Design the inner half of a boom's elbow hinge; 300 are needed each year. It holds the spindle fast, and the outer half turns on it by hand, from 45° backward to 175° folded.

Datum: the inner link's end pivot, x toward that link, z up. The link's bracket bolts on at x = −52: 66 × 90 mm, four M6 at y = ±24, z = ±32, pilot 20 mm. The hinge axis is vertical at (−120, −37), the spindle 30 mm in diameter. The outer half's fingers, 30 mm in radius, fill z below −28, −8.5 to 8.5, and above 28; a 1 mm thrust washer goes under the middle one. Its 8 mm stop pin, 23.5 mm from the axis, reaches down to z = 24.

Leads 5 mm across at their plugs pass from the pilot into the spindle's side at z = −18. A 5 mm lid closes the top at z = 40, held by two M3 screws at x = −56.5, y = ±10.

Bending at the hinge is 33 N m, and the stop may take as much.

Two fingers fit between the outer half's three, from z = −27 to −9.5 and 9.5 to 27. Their middles are 36.5 mm apart, so 33 N m puts 900 N on each, 1.7 MPa on a 30 × 17.5 mm bore. Strength is no issue; an accurate common bore is. So the part is milled from 6061-T6 and both fingers are bored in one pass.

The end is cut away at 38°, which lets the elbow bend backward as well as fold.

An arc groove 4.5 mm deep in the upper finger's top stops the pin. 33 N m at 23.5 mm is 1.4 kN; on 8 × 3 mm of contact that is 58 MPa.

A 10 mm hole runs through the lower finger to the pocket behind it and leads the cables into the spindle. Its outer end is threaded M12 for the set screw that locks the spindle. The pocket has 3 mm walls, 9 mm toward the bracket for the M6 threads, and opens upward for threading the leads.

The part in CadQuery (millimetres):

```python
"""Inner elbow. Two fingers that hold the spindle; the cables reach it through the lower one."""

import math
import cadquery as cq

ELBOW_RANGE = (-45, 175)  # bent back to its stop, the elbow's faces stay over 25 apart, so that they crush no finger
ELBOW = 120
ELBOW_OFFSET = 37
KNUCKLE_W = 66
KNUCKLE_H = 90
KNUCKLE_WALL = 3
EDGE_R = 4
LID_T = 5
KNUCKLE_TOP = KNUCKLE_H / 2 - LID_T
FLANGE_BACK = -52
ROOM_FRONT = -61
ROOM_R = 8.5
FLANGE_SCREWS = [(y, z) for y in (-24, 24) for z in (-32, 32)]
LID_SCREWS = [((FLANGE_BACK + ROOM_FRONT) / 2, y) for y in (-10, 10)]
PILOT_D = 20
CABLE_BORE = 10
SMALL_D = 30
GROOVE_DEPTH = 4.5
HINGE_R = 30
HINGE_CLEAR = 33
HINGE_CUT = 38
HINGE_WAY = -30
HINGE_STOP_R = 23.5
HINGE_STOP_D = 8
INNER_FINGERS = ((-27, -9.5), (9.5, 27))
WINDOW_Z = -18
PITCH = {3: 0.5, 4: 0.7, 5: 0.8, 6: 1, 8: 1.25, 12: 1.75}
PAST = 0.6  # how far the cutter of a through hole runs out of the wall

FRONT_WALL = FLANGE_BACK - ROOM_FRONT
KNUCKLE_FLOOR = KNUCKLE_WALL - KNUCKLE_H / 2
HINGE = (-ELBOW, -ELBOW_OFFSET)
INNER_TOP, HINGE_STOP = INNER_FINGERS[1][1], HINGE_WAY + 180


def polar(radius, degrees, about=(0, 0)):
    return about[0] + radius * math.cos(math.radians(degrees)), about[1] + radius * math.sin(math.radians(degrees))


def stop_groove(radius, start, end, pin, about=(0, 0)):
    """An arc groove whose ends stop a pin at the two angles."""
    slack = math.degrees(0.5 / radius)
    start, end, half = start + slack, end - slack, (pin + 1) / 2
    middle = (start + end) / 2
    return (
        cq.Workplane("XY", origin=(0, 0, INNER_TOP))
        .moveTo(*polar(radius - half, start, about))
        .threePointArc(polar(radius - half, middle, about), polar(radius - half, end, about))
        .threePointArc(polar(half, end + 90, polar(radius, end, about)), polar(radius + half, end, about))
        .threePointArc(polar(radius + half, middle, about), polar(radius + half, start, about))
        .threePointArc(polar(half, start - 90, polar(radius, start, about)), polar(radius - half, start, about))
        .close()
        .extrude(-GROOVE_DEPTH)
    )


def tapped(body, plane, points, thread, depth):
    """Blind threads, each with its core drilled three pitches deeper."""
    pitch = PITCH[thread]
    return body.copyWorkplane(plane).pushPoints(points).cboreHole(thread - pitch, thread, depth, depth + 3 * pitch)


def elbow_body():
    """The end is cut away so that the elbow also bends backward."""
    r, (x, y) = KNUCKLE_W / 2, HINGE
    lean = math.tan(math.radians(HINGE_CUT))
    height = KNUCKLE_H - LID_T
    knuckle = (
        cq.Workplane("XY", origin=(0, 0, -KNUCKLE_H / 2))
        .polyline([
            (FLANGE_BACK, -r),
            (FLANGE_BACK, r),
            (x + (ELBOW_OFFSET + r) * lean, r),
            (x + (ELBOW_OFFSET - r) * lean, -r),
        ])
        .close()
        .extrude(height)
        .edges("|Z").edges(">Y").edges("<X")
        .fillet(20)
    )
    barrel = (
        cq.Workplane(cq.Plane(origin=(x, y, -KNUCKLE_H / 2), xDir=(-1, 0, 0), normal=(0, 0, 1)))
        .circle(HINGE_R)
        .extrude(height)
    )
    return (
        knuckle.union(barrel)
        .edges("|Z")
        .filter(lambda e: abs(math.dist((e.Center().x, e.Center().y), HINGE) - HINGE_R) < 0.01 and abs(e.Center().y - y) > 1)
        .fillet(ROOM_R)
        .faces("<Z").edges()
        .filter(lambda e: e.Center().x < FLANGE_BACK - 1)
        .fillet(EDGE_R)
    )


def elbow_room():
    t = KNUCKLE_WALL
    w, back = KNUCKLE_W / 2 - t, HINGE_CLEAR + t - ELBOW
    lean, shift = math.tan(math.radians(HINGE_CUT)), t / math.cos(math.radians(HINGE_CUT)) - ELBOW

    def slope(x):
        return (x - shift) / lean - ELBOW_OFFSET

    return (
        cq.Workplane("XY", origin=(0, 0, KNUCKLE_FLOOR))
        .polyline([(ROOM_FRONT, -w), (ROOM_FRONT, slope(ROOM_FRONT)), (back, slope(back)), (back, -w)])
        .close()
        .extrude(KNUCKLE_H)
        .edges("|Z")
        .fillet(ROOM_R)
    )


part = elbow_body().cut(elbow_room())

(a, b), (c, d) = INNER_FINGERS
for low, high in [(-KNUCKLE_H, a), (b, c), (d, KNUCKLE_H)]:
    gap = cq.Workplane("XY").box(3 * HINGE_R, 200, high - low, centered=(False, True, False))
    part = part.cut(gap.translate((HINGE_CLEAR - ELBOW - 3 * HINGE_R, 0, low)))

flange = cq.Workplane("YZ", origin=(FLANGE_BACK, 0, 0))
part = part.copyWorkplane(flange).pushPoints([(0, 0)]).cskHole(PILOT_D, PILOT_D + 1, 90, FRONT_WALL + PAST)
part = tapped(part, flange, FLANGE_SCREWS, 6, 12)
part = tapped(part, cq.Workplane("XY", origin=(0, 0, KNUCKLE_TOP)), LID_SCREWS, 3, 9)

part = part.cut(stop_groove(HINGE_STOP_R, *(HINGE_STOP + angle - 180 for angle in ELBOW_RANGE), HINGE_STOP_D, HINGE))
part = (
    part.copyWorkplane(cq.Workplane("XY", origin=(0, 0, INNER_TOP)))
    .pushPoints([HINGE])
    .cskHole(SMALL_D, SMALL_D + 1, 90, 2 * INNER_TOP + PAST)
)

# The lock screw's thread and the cable hole share one axis through the lower finger.
INNER_WAY = cq.Vector(*polar(1, -HINGE_WAY), 0)
window = cq.Workplane(
    cq.Plane(
        origin=cq.Vector(*HINGE, WINDOW_Z) - INNER_WAY * (HINGE_R + PAST),
        xDir=(0, 0, 1),
        normal=INNER_WAY,
    )
)
cable_hole = window.circle(CABLE_BORE / 2).extrude(HINGE_R + 47 + 2 * PAST)
lock_hole = window.circle(12 / 2).extrude(HINGE_R - SMALL_D / 2 + 1 + 2 * PAST)

result = part.cut(cable_hole).cut(lock_hole)
```
